- Closes the back of a robot arm's base and carries its connections.
- Datum: distances behind the waist axis, heights above the base's feet.
- Fits over the base's neck: two flat seats 113 mm apart, from 98 to 110 mm behind the axis, with M3 threads 104 mm behind it at heights of 40, 80 and 120 mm on each side. Between the seats the neck is as cast, with 1.1° draft: at its middle it is 7 to 133 mm high and ends 111 mm behind the axis, with edges rounded to 4 mm.
- Room: up to 180 mm behind the axis, and from the feet to 138 mm high.
- Rear face takes two sockets (body 32 x 16 mm, flange inside, M3 screws 40 mm apart) and four M8 air unions with 13 mm nuts.
- A 90 x 60 mm battery board must come out from the rear without removing the box; its cover has two M3 screws 103 mm apart.
- Needs an M4 earth point inside.
- Encloses 200 V contacts: IP30, so no gap may admit a 2.5 mm wire.
- Dry room; plugs are pulled by hand. 1,000 a year.

Flat faces, many openings and 1,000 a year suit a laser-cut, folded blank. I use 1.5 mm DC01, painted.

Everything folds up from the rear panel: two sides, a floor and a top. The sides lap the neck's seats, which makes the box 116 mm wide outside. Their screw holes are 3.8 mm for M3, to take up folding error. Floor and top are 110 mm wide and stop 1.5 mm short of the sides, so the folds don't collide. The top runs level over the neck, then falls 15° to the rear.

The floor runs to 106 mm behind the axis, so that it laps under the neck with a gap of 0.5 to 1.6 mm. A floor that stopped 112 mm behind the axis, just short of the neck, would miss IP30: it would leave a slot below the neck's rounded edge that is 2.7 mm wide in the middle and 3.8 mm at the ends.

The rear panel stands 152 mm behind the axis, which leaves about 40 mm between it and the neck for sockets and wire bends. A 93 x 63 mm window lets the battery board through. Below it are the two sockets, and the air unions lie lowest, at 24 mm pitch.

The battery cover's screws go into clinched nuts, since 1.5 mm sheet is too thin for an M3 thread. Their 4.2 mm holes end 1.4 mm from where the side folds begin, and a hole needs about 3 mm there to stay round. So these two are left out of the laser-cut blank and drilled after folding, through a jig set in the battery window, before the nuts are pressed in. The program cuts them last, on a line of their own, and the blank is unfolded without that line. A hole in the floor takes a clinched M4 earth stud.

CAD program (FreeCAD, mm):

```python
"""Connector box."""

import math
import FreeCAD as App
import Part
from FreeCAD import Vector

NECK_X = -98
NECK_HALF = 58
TONGUE_X = -110
BOX_X, BOX_Z0, BOX_Z1, BOX_SLOPE, BOX_T = -152, 5, 135, 15, 1.5  # its top falls to the rear by BOX_SLOPE degrees
BOX_SCREWS, BOX_SCREW_HOLE = [(-104, z) for z in (40, 80, 120)], 3.8
PANEL_SOCKETS, PANEL_AIR = [(27, 38), (-27, 38)], [(y, 17) for y in (36, 12, -12, -36)]  # rear panel
SOCKET_BODY, SOCKET_SCREW = (32, 16), 20
BATTERY_Z = 85
BOARD_W = 90
BOARD_H = 60
BATTERY_SCREWS, CLINCH_D = [(y, BATTERY_Z) for y in (-51.5, 51.5)], 4.2
EARTH_STUD = (-128, 47)


def lean(length, angle):
    """How far a sloping face leans in over that length."""
    return abs(length) * math.tan(math.radians(angle))


def oblong(u0, u1, v0, v1):
    return [(u0, v0), (u1, v0), (u1, v1), (u0, v1)]


def outline(points, radius, grow=0):
    """The face inside a convex polygon with rounded corners, then grown all round."""
    arcs = []
    for before, here, after in zip(points[-1:] + points[:-1], points, points[1:] + points[:1]):
        a, b = (here - before).normalize(), (after - here).normalize()
        half = a.getAngle(b) / 2
        inward = (b - a).normalize()
        centre = here + inward * (radius / math.cos(half))
        reach = radius * math.tan(half)
        scale = (radius + grow) / radius
        start = centre + (here - a * reach - centre) * scale
        end = centre + (here + b * reach - centre) * scale
        arcs.append((start, centre - inward * (radius + grow), end))
    edges = []
    for arc, onward in zip(arcs, arcs[1:] + arcs[:1]):
        edges.append(Part.Arc(*arc).toShape())
        edges.append(Part.LineSegment(arc[2], onward[0]).toShape())
    return Part.Face(Part.Wire(edges))


def block(x0, x1, y0, y1, z0, z1):
    return Part.makeBox(x1 - x0, y1 - y0, z1 - z0, Vector(x0, y0, z0))


def rear_holes(d, points):
    """Drills for the rear panel."""
    return [Part.makeCylinder(d / 2, 3, Vector(BOX_X - 1, y, z), Vector(1, 0, 0)) for y, z in points]


BOX_FRONT, BOX_LIP, BOX_STRIP = NECK_X - 0.5, TONGUE_X - 2, NECK_HALF - 2 * BOX_T
BOX_FLOOR = TONGUE_X + 4  # the floor's front edge, which laps under the neck
BOX_REAR_Z = BOX_Z1 - lean(BOX_LIP - BOX_X, BOX_SLOPE)
BOX_SIDE = [(BOX_X + 2 * BOX_T, BOX_Z0 + 2 * BOX_T), (BOX_X + 8, BOX_Z0), (BOX_FRONT, BOX_Z0), (BOX_FRONT, BOX_Z1), (BOX_LIP, BOX_Z1),
            (BOX_X + 8, BOX_REAR_Z + lean(8, BOX_SLOPE)), (BOX_X + 2 * BOX_T, BOX_REAR_Z - 2 * BOX_T)]
BOX_WINDOWS = [oblong(-BOARD_W / 2 - 1.5, BOARD_W / 2 + 1.5, BATTERY_Z - BOARD_H / 2 - 1.5, BATTERY_Z + BOARD_H / 2 + 1.5),
               *(oblong(y - SOCKET_BODY[0] / 2 - 0.3, y + SOCKET_BODY[0] / 2 + 0.3, z - SOCKET_BODY[1] / 2 - 0.3, z + SOCKET_BODY[1] / 2 + 0.3) for y, z in PANEL_SOCKETS)]
SOCKET_SCREWS = [(y + side * SOCKET_SCREW, z) for y, z in PANEL_SOCKETS for side in (1, -1)]
BOX_HOLES = [*rear_holes(8.3, PANEL_AIR), *rear_holes(3.4, SOCKET_SCREWS),
             Part.makeCylinder(4 / 2, 3, Vector(*EARTH_STUD, BOX_Z0 - 1))]
NUT_HOLES = rear_holes(CLINCH_D, BATTERY_SCREWS)  # close to the side folds, so drilled after folding

# floor, rear and top
fold = [(0, BOX_Z0), (0, BOX_Z1), (BOX_LIP, BOX_Z1), (BOX_X, BOX_REAR_Z), (BOX_X, BOX_Z0)]
fold = [Vector(x, -BOX_STRIP, z) for x, z in fold]
width = Vector(0, 2 * BOX_STRIP, 0)
strip = outline(fold, 2 * BOX_T).extrude(width)
strip = strip.cut(outline(fold, 2 * BOX_T, -BOX_T).extrude(width))
strip = strip.cut(block(BOX_FRONT, 1, -60, 60, 0, 150))
strip = strip.cut(block(BOX_FLOOR, 1, -60, 60, 0, 50))

# side folds
plan = [Vector(x, y, BOX_SIDE[0][1]) for x, y in oblong(BOX_X, 0, -NECK_HALF, NECK_HALF)]
height = Vector(0, 0, BOX_SIDE[-1][1] - BOX_SIDE[0][1])
folds = outline(plan, 2 * BOX_T).extrude(height)
folds = folds.cut(outline(plan, 2 * BOX_T, -BOX_T).extrude(height))
folds = folds.cut(block(BOX_SIDE[0][0], 1, -60, 60, 0, 150))

sides = []
for side in (1, -1):
    points = [Vector(x, side * NECK_HALF, z) for x, z in BOX_SIDE]
    plate = Part.Face(Part.makePolygon(points + points[:1])).extrude(Vector(0, -side * BOX_T, 0))
    sides.append(plate)

box = strip.multiFuse([folds, *sides]).removeSplitter()
box = box.cut([Part.makeCylinder(BOX_SCREW_HOLE / 2, 120, Vector(x, -60, z), Vector(0, 1, 0)) for x, z in BOX_SCREWS])
box = box.cut([outline([Vector(BOX_X - 1, y, z) for y, z in window], 2).extrude(Vector(3, 0, 0)) for window in BOX_WINDOWS])
box = box.cut(BOX_HOLES)
box = box.cut(NUT_HOLES)  # the blank is unfolded without this line

result = box.removeSplitter()
Part.show(result)
```
